Two upright walls, 46 mm apart, hold the inner pivots of a left and a right wheel suspension. A rover has two such pairs, so 1,200 walls a year, all alike if possible.

Measure height from the floor pan's upper face and width from the rover's centre plane. Pivot pins of 4.95 mm pass through both walls at ±8 wide and 10.5 high, ±8 and 56, and ±32 and 93. The upper pins each bring up to 63 N to a wall from a damper, pushing up and toward the middle, 41 degrees from level. The lowest pins each pull outward with up to 59 N. Driving also presses each wheel's links against a wall's face, along the rover, with up to 36 N at the lowest pin and 21 N at the one 56 high.

M3 screws come up through the floor at 0 and ±54 wide, 10.5 mm from the wall's pivot-side face, on the side away from the links. Two motor leads cross at the centre, 33 high, in a 16 mm grommet. In the rear pair, leads from the rear cover cross at ±32, 77 high, in 12 mm grommets. The cover's start switch, 16 mm across, slides in level over the middle of the rearmost wall, about 70 high at its lowest. Moving motor carriers begin 68 mm out.

The greatest loads lie in the wall's own plane, so thin sheet does: 1.5 mm 5052 aluminium, laser cut, with a 17 mm foot folded away from the links. 63 N on a 5 mm hole presses the sheet with 63 / 7.5 = 8.4 MPa. Driving bends it more. At worst one wall takes 21 N from each of two wheels, 56 high: 2 x 21 x 56 = 2,352 N mm. Over 124 x 1.5² / 6 = 46.5 mm³ at the fold that makes 51 MPa. Between the slots the grommet hole leaves only 30 mm of sheet, 29 high. If that strip bore it all, 2 x 21 x 27 = 1,134 N mm over 30 x 1.5² / 6 = 11.3 mm³ would make 100 MPa. 5052-H32 yields at 160 MPa or more.

The pins must run square through two walls, and a fold shifts holes. So the six pivot holes are drilled and reamed to 5 mm after bending, in a jig that locates on the foot. They are plugged for anodising, which would tighten them.

The outline is 124 mm wide at the foot, 6 mm clear of the motor carriers, and rises in two ears to the damper pins, 98 mm high. Between the ears it drops to 64, as nothing needs holding there and the start switch must pass above. Every wall gets all the grommet holes, so one part serves four places. The foot has three 4.2 mm holes for clinch nuts. Two upright slots, 22 x 34 mm, stand beside the middle hole.

The model, in build123d:

```python
"""Bulkhead, built lying down.

x is width from the centre plane, y height from the floor pan's upper face, and z runs from the pivot-side face toward the foot's edge.
BOTTOM, EAR_HOLE and the names that end in _Z give heights from the ground; FLOOR_Z is the floor pan's upper face.
"""

from build123d import *

SIDES = (-1, 1)
ALU = 1.5
CLINCH_HOLE = {2.5: 4.2, 3: 4.2, 4: 5.4}
BOTTOM = 50
FLOOR_Z = BOTTOM + 1
INNER_PIVOT = 8  # from the middle plane
LOWER_Z = 61.5
UPPER_Z = 107
BUSH_BORE = 5
DAMPER_Y = 32
DAMPER_Z = 144
FRAME_PIVOTS = [(INNER_PIVOT, LOWER_Z), (INNER_PIVOT, UPPER_Z), (DAMPER_Y, DAMPER_Z)]
BULKHEAD_LINE = [(62, 2 * ALU), (62, 14), (39, 98), (26, 98), (16, 64)]
FOOT_W = 17
FOOT_HOLE = 10.5
FOOT_SCREWS = (-54, 0, 54)
GROMMET_D = 16
GROMMET_Z = 84
EAR_HOLE = (32, 128)  # width, and height from the ground, of the grommets for the rear cover's leads
LEAD_HOLE_D = 12


def inset(points, t):
    """The line that runs t to the left of an open line of straights."""
    corners = [Vector(p) for p in points]
    lefts = [Vector(0, 0, 1).cross((b - a).normalized()) for a, b in zip(corners, corners[1:])]
    pairs = zip(lefts[:1] + lefts, lefts + lefts[-1:])
    return [tuple(p + (m + n) * (t / (1 + m.dot(n))))[:2] for p, (m, n) in zip(corners, pairs)]


def folded(points, t):
    """Section of a sheet that lies to the left of a line, bent to an inside radius of t."""
    other = inset(points, t)
    with BuildSketch() as section:
        Polygon(*points, *other[::-1], align=None)
        for k in range(1, len(points) - 1):
            turns_left = (Vector(points[k]) - Vector(points[k - 1])).cross(Vector(points[k + 1]) - Vector(points[k])).Z > 0
            for corner, outside in ((points[k], turns_left), (other[k], not turns_left)):
                fillet(section.vertices().sort_by_distance(corner)[0], 2 * t if outside else t)
    return section.sketch


def flange(a, b, t, reach, corner=2):
    """A flange folded up from the edge a to b of a sheet that lies on XY, to the left of that edge."""
    along = Vector(b) - Vector(a)
    across = Plane(origin=a, x_dir=along.cross(Vector(0, 0, 1)), z_dir=-along)
    with BuildPart() as lip:
        with BuildSketch(across):
            add(folded([(-t, 0), (2 * t, 0), (2 * t, reach)], t))
        extrude(amount=-along.length)
        if corner:
            fillet(lip.edges().group_by(Axis.Z)[-1].sort_by(SortBy.LENGTH)[:2], corner)
    return lip.part


def mirrored(points):
    return [(side * x, y) for side in SIDES for x, y in points]


foot = BULKHEAD_LINE[0]
with BuildPart() as wall:
    with BuildSketch() as outline:
        Polygon(*BULKHEAD_LINE, *[(-v, z) for v, z in BULKHEAD_LINE[::-1]], align=None)
        fillet([v for v in outline.vertices() if v.Y > foot[1] + 1], 4)
        with Locations(mirrored([(v, z - FLOOR_Z) for v, z in FRAME_PIVOTS])):
            Circle(BUSH_BORE / 2, mode=Mode.SUBTRACT)
        with Locations(mirrored([(EAR_HOLE[0], EAR_HOLE[1] - FLOOR_Z)])):
            Circle(LEAD_HOLE_D / 2, mode=Mode.SUBTRACT)
        with Locations((0, GROMMET_Z - FLOOR_Z)):
            Circle(GROMMET_D / 2, mode=Mode.SUBTRACT)
        with Locations(mirrored([(33, 32)])):
            SlotOverall(34, 22, rotation=90, mode=Mode.SUBTRACT)
    extrude(amount=ALU)
    add(flange((-foot[0], foot[1]), foot, ALU, FOOT_W))
    with Locations(*[Pos(v, 0, FOOT_HOLE) * Rot(90, 0, 0) for v in FOOT_SCREWS]):
        Cylinder(CLINCH_HOLE[3] / 2, 4 * ALU, mode=Mode.SUBTRACT)

result = wall.part
```
